A picking tool's body is a stack of plates, and their edges can catch on bags. Two covers, 600 a year in all, are to give it a smooth skin.

The body is a hexagon, 90 mm across flats, with 2 mm corner radii. Heights count down from the rim of the round collar at its top: the hexagon begins at 2.1 mm and is free to 154 mm. Gaskets part its plates at 5.1 to 6.7, 22.7 to 24.3 and 147.3 to 148.9 mm. Flats face 30°, 90°, 150° and so on. Those at 30, 150, 210 and 330° have M3 threads at heights of 14.7, 74.7 and 134.7 mm, each 6 mm anticlockwise of the flat's middle, seen from below. At these heights 14 mm wide bands lie over the covers, under the same screws.

There is no load but knocks from goods. Keep it light, as it rides on the wrist.

The skin carries nothing, so 1 mm 5052 sheet is enough, and it bends without cracking round the body's 2 mm corners.

Each cover wraps three flats with two 60° bends. The screw pattern repeats after half a turn, so one piece serves both sides. Its outer flats stop 1.5 mm short of the hexagon's corners, and the two covers don't collide when bends vary.

It is 150 mm long. It starts just under the collar and ends at 150.5 mm, 1.6 mm below the lowest joint. If it ended level with the lower edge of the last band, at 141.7 mm, no loose edge would stand below the clamp, but the joint at 147.3 to 148.9 mm would stay bare and could catch on bags. So 8.8 mm stand free below the last band, little more than the 7.2 mm above the first. Six 3.8 mm holes, three in each outer flat, give the M3 screws 0.4 mm all round for bending errors. The bands spread the clamping, so the thin sheet needs no stiffening of its own. It is laser-cut and bent.

CAD program (build123d, mm):

```python
"""Shroud. z = 0 is its upper end, 0.5 mm below the collar's rim, and z points down. LEVELS count from the robot's flange, 30.5 mm above that rim."""

import math
from itertools import accumulate
from typing import NamedTuple
from build123d import *

def spot(way, level, u=0, v=0):
    return {"X": Vector(level, u, v), "Y": Vector(u, level, v), "Z": Vector(u, v, level)}[way[-1]]


def across(way, level):
    return {"X": Plane.YZ.offset(level), "Y": Plane.XZ.offset(-level), "Z": Plane.XY.offset(level)}[way[-1]]


def polar(radius, angle, centre=(0, 0)):
    return centre[0] + radius * math.cos(math.radians(angle)), centre[1] + radius * math.sin(math.radians(angle))


def bearing_to(a, b):
    return math.degrees(math.atan2(b[1] - a[1], b[0] - a[0]))


def circle_of(diameter, count, first=0, centre=(0, 0)):
    return [polar(diameter / 2, first + k * 360 / count, centre) for k in range(count)]


def disc(diameter, centre=(0, 0)):
    return [(*centre, diameter / 2)]


def polygon(flats, sides, radius=0, first=0):
    return [(*p, radius) for p in circle_of((flats - 2 * radius) / math.cos(math.pi / sides), sides, first)]


def corners(outline):
    """For each circle: where the outline meets it, the middle of its arc, and where it leaves."""
    normals = [bearing_to(a, b) - math.degrees(math.acos((a[2] - b[2]) / math.dist(a[:2], b[:2]))) for a, b in zip(outline, outline[1:] + outline[:1])]
    out = []
    for (u, v, r), first, last in zip(outline, normals[-1:] + normals, normals):
        sweep = (last - first) % 360 if r > 0 else -((first - last) % 360)
        out.append([polar(r, first + sweep * f, (u, v)) for f in (0, 0.5, 1)])
    return out


def sketch(outline, way="Z", level=0):
    if len(outline) == 1:
        u, v, r = outline[0]
        return Face(Wire.make_circle(r, across(way, level).shift_origin(spot(way, level, u, v))))
    arcs = [[spot(way, level, *p) for p in arc] for arc in corners(outline)]
    edges = []
    for (_, _, r), arc, following in zip(outline, arcs, arcs[1:] + arcs[:1]):
        edges += [Edge.make_three_point_arc(*arc)] if r else []
        edges.append(Edge.make_line(arc[2], following[0]))
    return Face(Wire(edges))


def prism(outline, way, start, end):
    return Solid.extrude(sketch(outline, way, start), spot(way, end - start))


def pad(outline, way, start, end, mode=Mode.ADD):
    extrude(sketch(outline, way, start), abs(end - start), dir=spot(way, end - start).normalized(), mode=mode)


def pierce(points, diameter, way, start, end):
    add([prism(disc(diameter, p), way, start, end) for p in points], mode=Mode.SUBTRACT)


TOOL_FLATS = 90
TOOL_CORNER = 2
STROKE = 110
TOOL_OUTLINE = polygon(TOOL_FLATS, 6, TOOL_CORNER)
PISTON_LENGTH = 12
GASKET_GAP = 1.6
LAYERS = {"adapter": 10, "port plate": 21, "port gasket": GASKET_GAP, "seat plate": 3, "seat": GASKET_GAP, "middle plate": 16, "middle gasket": GASKET_GAP,
          "lower barrel": STROKE + PISTON_LENGTH + 1, "nose gasket": GASKET_GAP, "nose plate": 42, "seal plate": 2}
LEVELS = dict(zip([*LAYERS, "end"], accumulate(LAYERS.values(), initial=0)))
SHROUD_SHEET = 1
SHROUD_LAP = 1.6  # over the nose plate, so that the lowest joint is covered
BAND_PITCH = 60
SHROUD_GAP = 1.5
SHROUD_SCREW_OFFSET = 6
BAND_LEVELS = [LEVELS["middle plate"] + LAYERS["middle plate"] / 2 + k * BAND_PITCH for k in range(3)]
SHROUD_TOP, SHROUD_END = LEVELS["port gasket"], LEVELS["nose plate"] + SHROUD_LAP
SHROUD_FACES, SCREWED_FACES = (30, 90, 150), (30, 150, 210, 330)


class HalfSkin(NamedTuple):
    """Three flats of bent sheet, that stand so far off the tool's body, with holes at these levels in the outer two."""
    off: float
    thickness: float
    length: float
    holes: list

    @property
    def radius(self):
        return TOOL_CORNER + self.off


SHROUD_SIDE = TOOL_FLATS * math.tan(math.radians(30))
SHROUD_HOLE = 3.8
SHROUD = HalfSkin(0, SHROUD_SHEET, SHROUD_END - SHROUD_TOP, [z - SHROUD_TOP for z in BAND_LEVELS])
skin = SHROUD

right, left = (TOOL_OUTLINE[k][:2] for k in (1, 2))
inner, outer = (polar(SHROUD_SIDE / 2 - SHROUD_GAP, SHROUD_FACES[0] - 90, polar(TOOL_FLATS / 2 + skin.off + t, SHROUD_FACES[0])) for t in (0, skin.thickness))
section = [(*inner, 0), (*outer, 0), (*right, skin.radius + skin.thickness), (*left, skin.radius + skin.thickness), (-outer[0], outer[1], 0), (-inner[0], inner[1], 0),
           (*left, -skin.radius), (*right, -skin.radius)]
with BuildPart() as half:
    pad(section, "Z", 0, skin.length)
    with Locations(*(Rot(0, 0, a) for a in SCREWED_FACES[:2])):
        pierce([(SHROUD_SCREW_OFFSET, z) for z in skin.holes], SHROUD_HOLE, "X", TOOL_FLATS / 2 - 1, TOOL_FLATS / 2 + 4)

result = half.part
```
